Between a hollow column and the motor block above it, a polishing head needs a housing round the lower end of a shaft coupling, open enough for a hex key.

Heights are from the column's shoulder. The shoulder is 32 mm across, and above it the column carries an M24 × 1.5 thread, ending at 13 mm. A 12 mm shaft comes up through it. The coupling, 30 mm across, starts at 44 mm and goes on up into the block; its lower set screw is at 51 mm and faces sideways.

The block's underside is at 71 mm. It is 80 mm square, with four M5 threads, 12 mm deep, at the corners of a 60 mm square. Block, gearbox and motor weigh about 3 kg and react 6 N m, and up to 17 N m for the 0.1 s before the driver trips. Indoors, above the splash zone. One a year.

The set screw at 51 mm decides the shape. A window, 46 mm wide and 44 mm high, runs right through the block from one side to the other, from 13 to 57 mm, so a key reaches the screw and the joint can be seen.

The part is milled from a 74 mm square block of 6061-T6, 71 mm high. The window's corners have a 5.5 mm radius for the cutter. A 13 mm floor takes the column's M24 thread, which is set with medium thread locker so that the motor's reaction can't unscrew it. The 14 mm roof has a 40 mm bore, 5 mm clear of the coupling all round.

The two side walls that remain are also 14 mm thick. Four M5 screws run up their full height into the motor block, with their heads sunk in the underside. The screws stand in the middle of the walls, so they clamp solid metal from floor to roof.

Left open, the window would let fingers reach the turning shaft and coupling from both sides. So each of those sides has two M4 threads, 8 mm deep, on its centre line at 6.5 and 64 mm, in the middle of floor and roof. They hold a clear polycarbonate plate, 56 mm wide, 70 mm high and 2 mm thick, which comes off only for the hex key, with the drive switched off. The two plates are asked of the head's designer, each with two 4.5 mm holes 57.5 mm apart, and two M4 × 8 screws with a nylon patch, as liquid thread locker can crack polycarbonate. The head mustn't run until both plates are on.

The model, in CadQuery:

```python
"""Lantern."""

import math
import cadquery as cq

PITCH = {3: 0.5, 4: 0.7, 5: 0.8, 6: 1, 8: 1.25, 10: 1.5, 12: 1.75, 16: 2, 20: 2.5}
CLEAR = {4: 4.5, 5: 5.5, 6: 6.6, 8: 9, 10: 11, 12: 13.5, 16: 17.5, 20: 24}
COUNTERBORE = {4: 8, 5: 10, 6: 11, 8: 15, 12: 20, 16: 26}
LEAD_IN = 0.5  # chamfer on the roof's bore
GEARBOX_PILOT = 40
COLUMN_THREAD = 24
LANTERN, LANTERN_H, LANTERN_WINDOW, LANTERN_FLOOR, LANTERN_SCREWS = 74, 71, (46, 44), 13, 30
PLATE_THREAD, PLATE_SCREWS = 8, (6.5, 64)  # depth and heights of the M4 threads for the guard plates over the window


def tapped(size, depth, y):
    """A cutter for a blind thread from y towards the origin; the tap drill goes three pitches deeper.

    It ends in a 118 degree drill's cone.
    """
    drill = round(size - PITCH[size] + 0.01, 1)
    drill_depth = depth + 3 * PITCH[size]
    point = drill / 2 / math.tan(math.radians(59))
    return (
        cq.Workplane("XY")
        .polyline([
            (0, y),
            (size / 2, y),
            (size / 2, y - depth),
            (drill / 2, y - depth),
            (drill / 2, y - drill_depth),
            (0, y - drill_depth - point),
        ])
        .close()
        .revolve(360, (0, 0, 0), (0, 1, 0))
    )


window = (
    cq.Workplane("XY")
    .box(LANTERN_WINDOW[0], 2 * LANTERN, LANTERN_WINDOW[1])
    .edges("|Y")
    .fillet(5.5)
    .translate((0, 0, LANTERN_FLOOR + LANTERN_WINDOW[1] / 2))
)

lantern = (
    cq.Workplane("XY")
    .box(LANTERN, LANTERN, LANTERN_H, centered=(True, True, False))
    .cut(window)
    .faces(">Z")
    .workplane(origin=(0, 0, LANTERN_H))
    .hole(GEARBOX_PILOT, LANTERN_H / 2)
    .faces(">Z")
    .edges("%CIRCLE")
    .chamfer(LEAD_IN)
    .faces("<Z")
    .workplane(origin=(0, 0, 0))
    .hole(COLUMN_THREAD, LANTERN_FLOOR)
    .faces("<Z")
    .workplane(origin=(0, 0, 0))
    .rarray(2 * LANTERN_SCREWS, 2 * LANTERN_SCREWS, 2, 2)
    .cboreHole(CLEAR[5], COUNTERBORE[5], 5 + 0.5)
)

for z in PLATE_SCREWS:
    thread = tapped(4, PLATE_THREAD, LANTERN / 2).translate((0, 0, z))
    lantern = lantern.cut(thread).cut(thread.mirror("XZ"))

result = lantern
```
